The nod motor of a robot's neck sits deep in its housing, and its torque has to reach a link plate outside. Design the connecting piece.

Measure from the horn's outer face, outward. The horn is Ø20.5 with four M2 threads on Ø16; it is 3.5 thick, and a centre screw stands 1.5 proud of it. The fixed plate that holds the motor lies 2 behind the horn's outer face and has a Ø22.5 hole round the horn. The housing's lid lies between 6 and 9 and has a Ø27 hole. The link plate's inner face is at 22. The plate is 2 thick, with a Ø31 centre hole and four 3.4 holes on Ø39 for M3 screws from outside. M2 socket heads are Ø3.8, and the technician reaches them from outside with a key.

Peak torque is 3.7 N m, both ways, with 90 N across. One per robot, so 100 a year.

The piece is a tube with a flange, so it is turned from 6061 bar; both bolt circles are drilled in one set-up.

The tube is Ø25 outside, which leaves 1 mm in the lid's hole, and Ø21 inside, which gives the M2 heads 0.6 to the wall and lets a key in. Its 2 mm wall is ample: 3.7 N m makes a shear stress of about 2.4 MPa. At the bottom a 3 mm floor takes the four horn screws, and M2x6 then grip 3 mm of the horn. A Ø10 hole clears the centre screw. A pocket 1 deep and Ø20.56 fits over the horn and centres the hub, so the screws needn't. Its rim stays 1 mm off the motor's plate.

At the top a Ø46 flange, 4 thick, has four M3 threads. A Ø30.7 spigot, 2 high, locates the link plate.

The part in OpenSCAD (millimetres):

```openscad
// Medium hub. z points outward, and the horn's outer face lies at z = 30.

$fn = 96;

FIT = 0.3;    // play of the spigot in the link plate's hole, on the diameter
BREAK = 0.4;  // lead-in on turned edges
CLEAR = 2.4;  // clearance holes for the M2 horn screws

// the nod motor
horn_d = 20.5;
horn_h = 4;
horn_pcd = 16;
face = 26;

WEB_OUT = 52;
SEAM = 54;
HUB_FLANGE_D = 46;
HUB_FLANGE_FROM = 48;
HUB_PCD = 39;
SPIGOT_D = 31;
HUB_FLOOR = 3;
HUB_BORE = 10;

cup = horn_pcd / 2 + 2.5;  // inside radius: room for the heads of the horn screws
horn = face + horn_h;
pocket = horn_d / 2 + 0.03;
eps = 0.1;

// The outer end: a flange and a spigot for the link plate.
function flange_profile(start) =
    let (rim = HUB_FLANGE_D / 2, spigot = (SPIGOT_D - FIT) / 2)
    [
        [rim - BREAK, start],
        [rim, start + BREAK],
        [rim, WEB_OUT - BREAK],
        [rim - BREAK, WEB_OUT],
        [spigot, WEB_OUT],
        [spigot, SEAM - BREAK],
        [spigot - BREAK, SEAM]
    ];

// Half section, from [radius, z] corners.
module hub_profile() {
    polygon(concat(
        [
            [cup + 2 - BREAK, horn - 1],
            [cup + 2, horn - 1 + BREAK],
            [cup + 2, HUB_FLANGE_FROM]
        ],
        flange_profile(HUB_FLANGE_FROM),
        [
            [cup + BREAK, SEAM],
            [cup, SEAM - BREAK],
            [cup, horn + HUB_FLOOR],
            [HUB_BORE / 2, horn + HUB_FLOOR],
            [HUB_BORE / 2, horn],
            [pocket, horn],
            [pocket, horn - 1 + BREAK],
            [pocket + BREAK, horn - 1]
        ]
    ));
}

module circle_of_holes(pcd, d, start = 45, count = 4) {
    for (k = [0 : count - 1])
        rotate([0, 0, start + 360 * k / count])
            translate([pcd / 2, 0, horn - 1 - eps])
                cylinder(d = d, h = SEAM - horn + 1 + 2 * eps);
}

difference() {
    rotate_extrude() hub_profile();
    circle_of_holes(HUB_PCD, 3);
    circle_of_holes(horn_pcd, CLEAR);
}
```
